Battery plates shed fine conducting sludge. This support lies loose in the bottom of an acid-filled jar and keeps thirteen upright plates above it. Datum: the jar's floor, at its centre.
- The floor is 130.9 mm (x) by 191.9 mm (y), with a 2 mm radius at its edges.
- Plate undersides lie at 16 mm. The plates run along y, side by side over 127.5 mm of x, and the thinnest is 4.5 mm thick.
- Stack mass is up to 18 kg, standing for the cell's life.
- Hooks hang 1.5 mm below the end plates, within 20 mm either side of y = 0. Keep clear of them.
- Leave as much room for sludge as possible.
- It must not conduct.

Four ribs run across all the plates, at y = ±24 and ±72 mm. Each plate therefore has four supports, and sludge can settle in the bays between. The inner ribs pass the hanging hooks by more than 2 mm.

Polypropylene insulates and bears the acid. The ribs are 3.5 mm thick at their thickest, 6 mm up, and about 3 mm at the top. Eighteen kilograms over 52 crossings is 3.4 N each, or 0.25 MPa on the thinnest plates, so creep is no worry even if only a quarter of them bear.

Two ties, 6 mm high at x = ±50 mm, hold the ribs upright and leave the space above them open. The piece is injection moulded and parted at the top of the ties, so everything drafts 1.5° away from that plane. Chamfers of 2 mm at the outer lower edges clear the jar's radius.

The part in CadQuery (millimetres):

```python
"""Prism. Ribs that carry the plates above the sludge"""

import cadquery as cq

JAR_EDGE_R = 6
JAR_T = 4
PLATE_Z = 20
PRISM_W, PRISM_L, PRISM_RIBS, PRISM_PITCH, PRISM_T = 130, 191, 4, 48, 3.5
PRISM_TIE_H, PRISM_TIE_PITCH, PRISM_DRAFT = 6, 100, 1.5

prism = (
    cq.Workplane("XY", origin=(0, 0, PRISM_TIE_H))
    .rarray(1, PRISM_PITCH, 1, PRISM_RIBS)
    .rect(PRISM_W, PRISM_T)
    .extrude(PLATE_Z - JAR_T - PRISM_TIE_H, taper=PRISM_DRAFT)
    .rarray(1, PRISM_PITCH, 1, PRISM_RIBS)
    .rect(PRISM_W, PRISM_T)
    .extrude(-PRISM_TIE_H, taper=PRISM_DRAFT)
    .rarray(PRISM_TIE_PITCH, 1, 2, 1)
    .rect(PRISM_T, PRISM_L)
    .extrude(-PRISM_TIE_H, taper=PRISM_DRAFT)
)

result = (
    prism.faces("<Z")
    .edges("<X or >X or <Y or >Y")
    .chamfer(JAR_EDGE_R - JAR_T)
)
```
